Design the wheel of a hand-pushed model trolley that runs on two steel rails. Sizes across the track are from the rail's centre line.
1. The rail head is 22 mm wide, with its top edges rounded to 2 mm. The axle is 16 mm above it.
2. The wheel sits in a fork whose inner faces are 15 mm to either side. The back of the fork's slot is 24 mm from the axle.
3. It turns on a fixed 8 mm pin, on two stock bearings of 8 x 16 x 5 mm. A 1.4 mm ring lies between each bearing and the fork.
4. It must guide the trolley from the inner side of the rail, with about 1 mm of side play.
5. Load up to 100 N, with 50 N sideways; walking pace at most, indoors.
6. 80 a year.

The axle height gives a 32 mm tread. Between the fork's faces there are 30 mm, less two rings of 1.4 mm, so a 27 mm wheel floats by 0.2 mm.

The flange is 1.5 mm thick on the inner end. Its rail-side face is then 12 mm from the rail's centre, against 11 for the head, which gives the 1 mm of play. At 40 mm across it stands 4 mm below the rail's top and clears the back of the slot by 4 mm.

A bearing at each end spreads the sideways load better than a pair in the middle. Each seat is 15.99 mm for a light press fit and 5 mm deep, so the bearing ends flush. The 13 mm bore between them leaves a shoulder for the outer rings.

Free-cutting steel turns quickly from bar. All edges that meet a bearing, the rail or a hand have 0.4 mm chamfers.

The model, in CadQuery:

```python
"""Rail wheel. z runs outward along the axle; z = 0 is the flanged end, 13.5 mm inward of the rail's centre line."""

import cadquery as cq

BEARING = {"688": (8, 16, 5, 10.6), "608": (8, 22, 7, 12.5), "624": (4, 13, 5, 6.9), "6802": (15, 24, 5, 17.9)}  # bore, outside, width, inner ring
SEAT_PRESS = 0.01
SEAT = {name: size[1] - SEAT_PRESS for name, size in BEARING.items()}
LEAD_IN = 0.4
WHEEL_D, WHEEL_W, FLANGE_D, FLANGE_T, WHEEL_BORE = 32, 27, 40, 1.5, 13

seat, deep = SEAT["688"], BEARING["688"][2]
wheel = (
    cq.Workplane("XY")
    .circle(FLANGE_D / 2).extrude(FLANGE_T)
    .faces(">Z").chamfer(LEAD_IN)
    .faces("<Z").chamfer(LEAD_IN)
)
tread = (
    cq.Workplane("XY")
    .circle(WHEEL_D / 2).extrude(WHEEL_W)
    .faces(">Z").chamfer(LEAD_IN)
)
bores = cq.Workplane("XY").circle(WHEEL_BORE / 2).extrude(WHEEL_W)

# seats of two 688 bearings
seats = (
    cq.Workplane("XZ")
    .polyline([
        (0, 0), (seat / 2 + LEAD_IN, 0), (seat / 2, LEAD_IN), (seat / 2, deep), (0, deep),
    ]).close()
    .revolve(360, (0, 0), (0, 1))
)
wheel = (
    wheel.union(tread)
    .cut(bores)
    .cut(seats)
    .cut(seats.mirror("XY", (0, 0, WHEEL_W / 2)))
)

result = wheel
```
